This is the wall of a chilli cutter's collector, between a moulded base and a lift-off cutting head. Origin: centre of its lower edge, z up, x towards the crank.

- Base: a cup 10 mm deep, 79.95 mm square at its floor and 80.4 mm at its mouth, corners cut by 7.5 mm. On each side two pips at y or x ±10, z 6, reach 39.65 mm from the centre.
- Head: its flange rests at z 95. Its skirt, 76.3 mm square, reaches down to z 74. On both x sides, bumps 5 mm wide at y ±14, z 90, stand 38.75 mm from the centre. A pad at +x, y ±10, stands 39.35 mm from it.
- The head must click in and pull off upwards by hand, at about 20 N.
- A 5 mm shaft, fixed in the head, crosses the +x wall at z 84.
- Hold 300 ml below z 60.
- Carry 50 N downward. Resist hot water, salt and chilli stains.
- Yearly need: 100,000.

Chilli oil stains plastics, and the wall must also act as a spring for two catches. Both point to thin stainless sheet: 304, 0.4 mm, mirror finished.

It is a straight eight-sided tube, 80 mm across and 95 mm high, folded in a progressive die. A 7 mm lap is spot-welded inside the back wall. Below z 60 it holds about 370 ml.

The mouth is hemmed inward, 1.6 mm thick and 4 mm deep. This turns the raw edge down inside the mouth along the hemmed lengths, where it forms a ledge 38.4 mm from the centre. The head's bumps must spring the wall out by 0.35 mm to pass it. The hem stops short of the folds, where it would otherwise collide with itself, and leaves a 22 mm gap at the slot for the head's pad.

The shaft leaves upwards through an open slot 10 mm wide and 16 mm deep, with a rounded mouth. The edges of the slot, of the hem's gaps there and at the folds, and of the lap stay bare, and so does the hem's lower edge, which a hand drawn out of the mouth rubs over. Left square, 0.4 mm sheet can cut a hand in washing. So the die coins both corners of all these edges by 0.1 mm before it folds the sheet, which also presses the burr flat and leaves 0.2 mm of the thickness between them. The program leaves out so small a break. On the hem's lower edge it lets the head rise 0.1 mm further before the bumps catch; they must still spring the wall out by 0.35 mm. Eight dimples 0.5 mm deep near the foot take the base's pips.

The part in FreeCAD (millimetres):

```python
"""Body."""

import math

import FreeCAD as App
import Part
from FreeCAD import Vector

SHEET, FOLD = 0.4, 1.5  # mirror sheet: thickness, inside radius
LAP, LAP_GAP, LAP_SHORT = 7, 0.05, 5.5  # spot-welded lap inside the back wall
DIMPLE = 3
DIMPLE_H = 0.5
DIMPLE_Y = 10
DIMPLE_Z = 6
BODY, BODY_CUT, BODY_H = 80, 7.5, 95
SLOT, SLOT_MOUTH, AXIS_DOWN = 10, 2, 11  # shaft slot; the shaft lies this far under the body's top edge
HEM, HEM_T = 4, 1.6  # the mouth is hemmed inward
HEM_BACK, HEM_GAP, HEM_RELIEF = 1.6, 22, 1  # the hem stops short of the folds and of the slot


def bent_line(points, radius):
    """Draw on from the first point to the last, with the corners between them rounded."""
    curves, last = [], points[0]
    for a, p, b in zip(points, points[1:], points[2:]):
        u, v = (p - a).normalize(), (b - p).normalize()
        half = u.getAngle(v) / 2
        setback = radius * math.tan(half)
        start, end = p - u * setback, p + v * setback
        middle = p + (v - u).normalize() * (radius / math.cos(half) - radius)
        curves += [Part.LineSegment(last, start), Part.Arc(start, middle, end)]
        last = end
    return curves + [Part.LineSegment(last, points[-1])]


def strip(points, radius, thickness):
    """The section of bent sheet. The points run along its outside, turning left; the radius is inside the bends."""
    points = [Vector(x, y, 0) for x, y in points]
    left = [Vector(0, 0, 1).cross(b - a).normalize() for a, b in zip(points, points[1:])]
    inside = [p + (m + n) * (thickness / (1 + m.dot(n))) for p, m, n in zip(points, left[:1] + left, left + left[-1:])]
    section = bent_line(points, radius + thickness)
    section.append(Part.LineSegment(points[-1], inside[-1]))
    section += bent_line(inside[::-1], radius)
    section.append(Part.LineSegment(inside[0], points[0]))
    return Part.Face(Part.Wire([curve.toShape() for curve in section]))


def shell_corners(width, cut):
    """Round a folded shell, from the end of the lap to the free edge of the back wall that covers it."""
    a, b, step = width / 2, width / 2 - cut, SHEET + LAP_GAP
    return [(-b + LAP, a - step), (-b - step, a - step), (-a, b), (-a, -b), (-b, -a), (b, -a), (a, -b), (a, b), (b, a), (-b, a)]


def lap_notch(z, width, cut):
    """The lap stops short of the shell's top edge, so that the hem is folded from one thickness."""
    x, y = cut - width / 2, width / 2 - SHEET - LAP_GAP / 2
    corners = [(x - 1.8, y), (x + 0.2, y - 2), (x + LAP + 1, y - 2), (x + LAP + 1, y), (x - 1.8, y)]
    return Part.Face(Part.makePolygon([Vector(px, py, z) for px, py in corners]))


def dimples(x, radius, height):
    """Eight cones of 45 degrees round the body's foot, pointing inward from x."""
    cones = [
        Part.makeCone(
            radius + height, radius, height, Vector(x, y, DIMPLE_Z), Vector(-1, 0, 0)
        ).rotated(Vector(0, 0, 0), Vector(0, 0, 1), angle)
        for angle in (0, 90, 180, 270)
        for y in (-DIMPLE_Y, DIMPLE_Y)
    ]
    return Part.makeCompound(cones)


def body_hems():
    corners = [Vector(x, y, BODY_H) for x, y in shell_corners(BODY, BODY_CUT)[1:]]
    hems = []
    for a, b in zip(corners, corners[1:]):
        along = (b - a).normalize()
        inward = Vector(0, 0, 1).cross(along)
        start = a + along * HEM_BACK

        def at(x, z):
            return start + inward * x + Vector(0, 0, z)

        section = [
            Part.LineSegment(at(0, -HEM), at(0, -HEM_T / 2)),
            Part.Arc(at(0, -HEM_T / 2), at(HEM_T / 2, 0), at(HEM_T, -HEM_T / 2)),
            Part.LineSegment(at(HEM_T, -HEM_T / 2), at(HEM_T, -HEM)),
            Part.LineSegment(at(HEM_T, -HEM), at(HEM_T - SHEET, -HEM)),
            Part.LineSegment(at(HEM_T - SHEET, -HEM), at(HEM_T - SHEET, -HEM_T / 2)),
            Part.Arc(at(HEM_T - SHEET, -HEM_T / 2), at(HEM_T / 2, -SHEET), at(SHEET, -HEM_T / 2)),
            Part.LineSegment(at(SHEET, -HEM_T / 2), at(SHEET, -HEM)),
            Part.LineSegment(at(SHEET, -HEM), at(0, -HEM)),
        ]
        face = Part.Face(Part.Wire([curve.toShape() for curve in section]))
        hems.append(face.extrude(along * ((b - a).Length - 2 * HEM_BACK)))
    gap = Part.makeBox(
        3 * HEM_T, HEM_GAP, 3 * HEM,
        Vector(BODY / 2 - 1.5 * HEM_T, -HEM_GAP / 2, BODY_H - 1.5 * HEM),
    )
    return Part.makeCompound(hems).cut(gap)


bulges, hollows = (dimples(x, DIMPLE / 2, DIMPLE_H) for x in (BODY / 2 - SHEET, BODY / 2))
slot = Part.makeBox(BODY, SLOT, AXIS_DOWN, Vector(0, -SLOT / 2, BODY_H - AXIS_DOWN)).fuse(
    Part.makeCylinder(SLOT / 2, BODY, Vector(0, 0, BODY_H - AXIS_DOWN), Vector(1, 0, 0))
)
body = (
    strip(shell_corners(BODY, BODY_CUT), FOLD, SHEET)
    .extrude(Vector(0, 0, BODY_H - HEM_RELIEF))
    .cut(lap_notch(BODY_H, BODY, BODY_CUT).extrude(Vector(0, 0, -LAP_SHORT)))
    .cut(slot)
)
# the slot's two top corners
mouth = [
    edge
    for edge in body.Edges
    if abs(abs(edge.CenterOfMass.y) - SLOT / 2) < 0.001
    and abs(edge.CenterOfMass.z - (BODY_H - HEM_RELIEF)) < 0.001
]
body = body.makeFillet(SLOT_MOUTH, mouth)
body = body.fuse(body_hems()).fuse(bulges).cut(hollows).removeSplitter()
# the bare edges are square here; the die coins their corners by 0.1 mm

result = body
Part.show(result)
```
